A castor screws into the lower end of a square leg tube; this part closes the tube and passes the load across.

- Tube bore: 32 mm square, corner radius 1.5 mm, with a weld seam up to 0.6 mm high near the middle of one side.
- The castor has an M10 stem on the tube's axis. It screws into a weld nut above the part, whose pilot is 12.4 mm across and 1 mm long.
- The wheel touches the floor 26 mm off the axis and carries up to 350 N.
- The underside is level with the tube's end.
- Workshop floors, 20,000 a year.

The offset wheel matters more than the weight: 350 N × 26 mm = 9.1 N m tries to tilt the stem. Half of that goes to each side of the plate. At the narrowest section through the hole, 18.1 mm of width at 4 mm thick has a section modulus of 48 mm³, so the stress is about 94 MPa. S235 takes that and welds to both tube and nut.

The plate is 31.6 mm square, 0.2 mm clear all round. One edge has a shallow arc 1 mm deep, turned to the tube's seam so that the plate drops in without filing. The 12.5 mm hole centres the nut's pilot. Outline and hole are stamped together in a compound die; the plate is then tumbled, welded in and coated with the leg.

The model, in OpenSCAD:

```openscad
// Foot plate.

$fn = 96;

TUBE_R = 3;
WALL = 1.5;
FOOT = 31.6;
FOOT_T = 4;
SEAM_R = 30;    // a notch in the foot plate clears the tube's weld seam
SEAM_DEEP = 1;
FOOT_HOLE = 12.5;

module seam() {
    translate([0, FOOT / 2 + SEAM_R - SEAM_DEEP])
        circle(r = SEAM_R, $fn = 360);
}

module plate() {
    corner_r = TUBE_R - WALL;

    linear_extrude(FOOT_T)
        difference() {
            offset(r = corner_r)
                offset(delta = -corner_r)
                    difference() {
                        square(FOOT, center = true);
                        seam();
                    }
            circle(d = FOOT_HOLE);
        }
}

plate();
```
